- Locks a centrifuge's lid without power: a spring pushes it out, a solenoid draws it back 6 mm.
- Datum: solenoid axis and mouth; distances outward, bolt home.
- Plunger: fork slot 3.1 wide, from 16.5, with a 2.5 mm cross pin at 21.
- Spring: 10.7 mm outside, bears at 17 with 1.7 N, 2.7 N drawn back.
- Guide: plate from 27 to 29, slot 3.6 wide, floor 4.1 below the axis; it also ends the outward travel.
- Deck: underside 10 above, out to 29.5.
- Shelf: 10.1 below, from 11 to 24.5.
- Lid hook: 31 to 34, catches the bolt from 4.15 below. Closing, it comes down from above and must push the bolt back.
- Switch button: at 10, 15.3 below, pressed outward when home.
- Emergency: a 2.5 mm wire along the axis pushes it in.
- Load: 100 x 289/46 = 628 N upward from the hook.
- 2,000 a year.

Every job here can be done by an edge of one flat profile, so I laser-cut it from 3 mm stainless 304, drill the pin hole and tumble it smooth. It runs greased.

- The nose reaches 34.5 mm, right through the hook. Drawn back, it clears the hook by 2.5 mm.
- The ramp stands 25° from vertical, so without friction the closing hook needs only 2.7 x tan 25° = 1.3 N. The emergency wire pushes on it too.
- The heel's top edge lies 0.1 mm under the deck and passes the lid's pull into it. The hook pulls 3.5 mm beyond the heel, which gives 628 x 3.5/96.6 = 23 MPa in the 13.9 mm deep root.
- The same lever tips the tail onto the shelf with 628 x 3.5/18 = 122 N, and not onto the plunger.
- The pin hole is 3.4 mm for a 2.5 mm pin, so side loads stay off the solenoid.
- A shoulder below the nose stops against the guide, and a finger at the tail presses the switch.

The model, in build123d:

```python
"""Lock bolt. Flat and greased, with a steep ramp for the hook. A pull on the lid goes through its heel into the deck; its lower wing is the stop, and its finger works the bolt switch.
x points outward, with the solenoid's mouth at x = 115; the solenoid's axis is y = z = 0."""

from math import radians, tan
from build123d import *

top_z = 202
wall = 3
deck_t = 3
deck_z = top_z - wall
lock_z = 186
guide_x = 142
bolt_tip = 149.5
bolt_pin_x = 136
wing_x = 132
bolt_t, bolt_low, tail_low, bolt_play, bolt_ramp, finger_x = 3, -4, -10, 0.1, 25, 125
bolt_hole = (bolt_pin_x + 0.4, 3.4)
CUT = Mode.SUBTRACT

heel = deck_z - deck_t - bolt_play - lock_z
nose = [(guide_x + 2, heel), (bolt_tip, heel - (bolt_tip - guide_x - 2) / tan(radians(bolt_ramp))), (bolt_tip, bolt_low), (guide_x, bolt_low)]
tail = [(guide_x, tail_low), (finger_x, tail_low), (finger_x, tail_low - 8), (finger_x - 3, tail_low - 8), (finger_x - 3, tail_low + 4), (wing_x, tail_low + 4)]
with BuildPart() as p:
    with BuildSketch(Plane.XZ):
        with BuildLine():
            Polyline((wing_x, heel), *nose, *tail, close=True)
        make_face()
        with Locations((bolt_hole[0], 0)):
            Circle(bolt_hole[1] / 2, mode=CUT)
    extrude(amount=bolt_t / 2, both=True)

result = p.part
```
